This part slides on a rotor's mast and carries the pitch control from the standing side to the turning side. It rotates with the mast and moves up to 8.7 mm each way along it.

The mast is nickel-plated steel, 19.96 mm in diameter. Take the middle of the control bearing, at mid stroke, as zero, with up positive. The bearing is 25 × 37 × 7 mm; its inner ring fits on this part, and its shoulder may be up to 28.8 mm across. An aluminium plate with a 25 mm bore, 10 mm thick, sits with its middle at +20 mm and turns the part. Both must be held against 860 N along the mast when the servo stalls. Each snap ring is 1.2 mm thick and needs a groove 24 mm in diameter and 1.3 mm wide.

Fixed parts begin at −27 and +45 mm. Rain and salt get in, and nobody will oil it often.

Sliding on nickel-plated steel with little oil calls for phosphor bronze. I turn it from bar and make the bore and the bearing's journal in one holding, so that they run true to each other.

The 20 mm bore leaves 0.04 mm on the mast. Pressing the plate on closes the bore under it by about 0.015 mm, so about 0.025 mm is left there, and the sleeve still slides. At 43 mm long, from −14 to +29, the sleeve has a guide just over twice its diameter, which resists tilting. At the ends of its travel it still clears the fixed parts by 4.3 mm below and 7.3 mm above.

A 28.5 mm collar between +3.5 and +15 makes both shoulders: the bearing comes up against it from below and the plate comes down on it from above. The bearing's journal is 25.01 mm. The plate's seat is 25.03 mm, a tighter press, because the plate has to turn the sleeve. A snap-ring groove behind each holds it against the servo's force, and 2 mm of wall remains under the grooves.

The part in build123d (millimetres):

```python
"""Slider sleeve."""

from build123d import *

LEAD_IN = 0.5
BEARINGS = {"6004": (20, 42, 12, 27), "6003": (17, 35, 10, 22.8), "6002": (15, 32, 9, 20.6), "6900": (10, 22, 6, 13.8), "6805": (25, 37, 7, 28.8)}
PRESS = 0.01
MAST_D = 20
HUB_Z = 208
LEVER_Z = 120
LINK_LENGTH = 68
SLIDER_SPAN, SLIDER_SHOULDER, SLIDER_PRESS = (-14, 29), 28.5, 0.03  # the span is measured from the middle of the control bearing
SHAFT_CLIP = (24, 1.2, 1.3, 27)
PITCH_PLATE_T = 10


def rod(d, z0, z1, mode=Mode.ADD):
    """A cylinder on z, in the part that is being built."""
    with Locations((0, 0, (z0 + z1) / 2)):
        Cylinder(d / 2, abs(z1 - z0), mode=mode)


def stepped(steps, sign=1):
    """(radius, z) along steps of (diameter, from, to), with a lead-in at both ends; sign -1 for a bore."""
    points = [(d / 2, z) for d, *ends in steps for z in ends]
    (r0, z0), (r1, z1) = points[0], points[-1]
    return [(r0 - sign * LEAD_IN, z0), (r0, z0 + LEAD_IN), *points[1:-1], (r1, z1 - LEAD_IN), (r1 - sign * LEAD_IN, z1)]


def turned(outside, inside=None):
    """The half section of a turned piece, between its outer and its inner line."""
    inside = inside or [(0, outside[0][1]), (0, outside[-1][1])]
    with BuildSketch(Plane.XZ) as half:
        with BuildLine():
            Polyline(*outside, *inside[::-1], close=True)
        make_face()
    return half.sketch


def ring(bore, outside, height):
    with BuildPart() as part:
        rod(outside, 0, height)
        rod(bore, 0, height, Mode.SUBTRACT)
    return part.part


SLIDER_BORE, YOKE_BORE, SLIDER_HALF = *BEARINGS["6805"][:2], BEARINGS["6805"][2] / 2
PITCH_PLATE_Z = HUB_Z - LINK_LENGTH - LEVER_Z
SLIDER = (stepped([(SLIDER_BORE + PRESS, SLIDER_SPAN[0], SLIDER_HALF), (SLIDER_SHOULDER, SLIDER_HALF, PITCH_PLATE_Z - PITCH_PLATE_T / 2),
                   (SLIDER_BORE + SLIDER_PRESS, PITCH_PLATE_Z - PITCH_PLATE_T / 2, SLIDER_SPAN[1])]),
          stepped([(MAST_D, *SLIDER_SPAN)], -1))
SLIDER_GROOVES = -SLIDER_HALF - SHAFT_CLIP[2], PITCH_PLATE_Z + PITCH_PLATE_T / 2  # under the bearing, and over the pitch plate

with BuildPart() as sleeve:
    revolve(turned(*SLIDER), Axis.Z)
    with Locations(*[(0, 0, z) for z in SLIDER_GROOVES]):
        add(ring(SHAFT_CLIP[0], SLIDER_SHOULDER, SHAFT_CLIP[2]), mode=Mode.SUBTRACT)  # grooves for snap rings WR25

result = sleeve.part
```
